The outermost arm of our demolition machine is a narrow box that carries the breaker. Design its side plate, one shape for both sides, 24 a year.

Datum: the pivot on the previous arm. Distances run along the arm, then toward its back (+).
- Welded-in bosses: 80 mm diameter at the datum, 70 mm at 670, 0 and at 850, 0.
- Welded-in collars, 82 mm: the arm's own cylinder at 200, −65; the foot of the tool's cylinder at −140, +205.
- The tool's cylinder lies between the plates, which are 90 mm apart. Its barrel is also 90 mm wide, starts 102 mm from its foot and points at most 4° down toward the arm.
- One hose clamp, M8, at 400, −6.
- An 8 mm cover joins the plates along the back, and a 6 mm one along the belly, from 300 to 800 mm.

The arm's cylinder pushes with 159 kN on a lever of up to 210 mm. The chisel's tip is 1,870 mm out.

With the chisel jammed, the cylinder puts 159 kN × 0.210 m = 33 kNm on the pivot. Just outside its eye, 260 mm along, about 29 kNm is left. There the plates are 190 mm deep. Two of them in 8 mm S355, with the back cover, have a modulus of about 117 cm³, so they see about 250 MPa of 355. A lighter plate would leave too little, and a heavier one costs payload at the arm's end.

The outline has round ends, 52 to 65 mm in radius, about every pivot but the one at 670 mm, which lies well inside the plate. So each boss and collar has plate to weld to. It tapers toward the tool, as the bending does.

The horn that holds the tool's cylinder needs care. The barrel is as wide as the gap, so no plate may stand beside its middle. The edge therefore falls away below the barrel's middle in a 200 mm radius. The M8 hole is in both plates, so that one laser-cut shape serves both sides.

The model, in OpenSCAD:

```openscad
// Third arm side.

$fn = 192;

WEB = 8;
WELD_PLAY = 0.35;
PIN = 40;
BIG_PIN = 50;
COLLAR_D = [[PIN, 82], [BIG_PIN, 92]];
BOSS_D = [[PIN, 70], [BIG_PIN, 80]];
ARM3_CLAMP = [400, -6];
ARM3_L = 850;
ARM3_RAM_EYE = [200, -65];
TILT_RAM_FOOT = [-140, 205];
ROCKER_PIVOT = [670, 0];
HORN_RELIEF = [-35, 174];  // the third arm's sides fall away under the tilt cylinder, whose barrel is as wide as their fork
HORN_RELIEF_R = 200;
eps = 0.1;

function polar(r, angle, about = [0, 0]) =
    [about.x + r * cos(angle), about.y + r * sin(angle)];

function heading(a, b) = atan2(b.y - a.y, b.x - a.x);

function wrap(angle) = angle - 360 * floor(angle / 360);

// Contour points are [x, y, lobe radius, fillet radius].
function lobe(at, r) = [at.x, at.y, r, 0];  // a round end about a centre
function corner(at, r) = [at.x, at.y, 0, r];  // a corner with that fillet

// Direction of the straight that leaves a and touches b
function way(a, b) =
    heading(a, b) - asin((b[2] - a[2]) / norm([b.x - a.x, b.y - a.y]));

function arc(centre, r, start, turn) =
    let (n = max(2, ceil(abs(turn) / 360 * $fn)))
    [for (i = [0:n]) polar(r, start + turn * i / n, centre)];

function fillet(c, before, turn) =
    let (
        r = c[3],
        hand = 90 * sign(turn),
        start = polar(-r * abs(tan(turn / 2)), before, c)
    )
    arc(polar(r, before + hand, start), r, before - hand, turn);

// Draws a contour of straights and arcs. With lobes it runs anticlockwise.
module outline(corners) {
    count = len(corners);
    polygon([
        for (k = [0:count - 1])
            let (
                c = corners[k],
                before = way(corners[(k + count - 1) % count], c),
                after = way(c, corners[(k + 1) % count])
            )
            each c[2] > 0
                ? arc(c, c[2], before - 90, wrap(after - before))
                : fillet(c, before, wrap(after - before + 180) - 180)
    ]);
}

module holes(d, spots) {
    for (spot = spots)
        translate([spot.x, spot.y, -eps])
            cylinder(d = d, h = WEB + 2 * eps);
}

module collar_holes(pin, spots) {
    holes(lookup(pin, COLLAR_D) + WELD_PLAY, spots);
}

module boss_holes(pin, spots) {
    holes(lookup(pin, BOSS_D) + WELD_PLAY, spots);
}

difference() {
    linear_extrude(height = WEB)
        outline([
            lobe([0, 0], 65),
            lobe(ARM3_RAM_EYE, 60),
            lobe([ARM3_L, 0], 52),
            corner([240, 72], 150),
            corner(HORN_RELIEF, HORN_RELIEF_R),
            lobe(TILT_RAM_FOOT, 60)
        ]);
    boss_holes(BIG_PIN, [[0, 0]]);
    boss_holes(PIN, [ROCKER_PIVOT, [ARM3_L, 0]]);
    collar_holes(PIN, [ARM3_RAM_EYE, TILT_RAM_FOOT]);
    holes(8, [ARM3_CLAMP]);
}
```
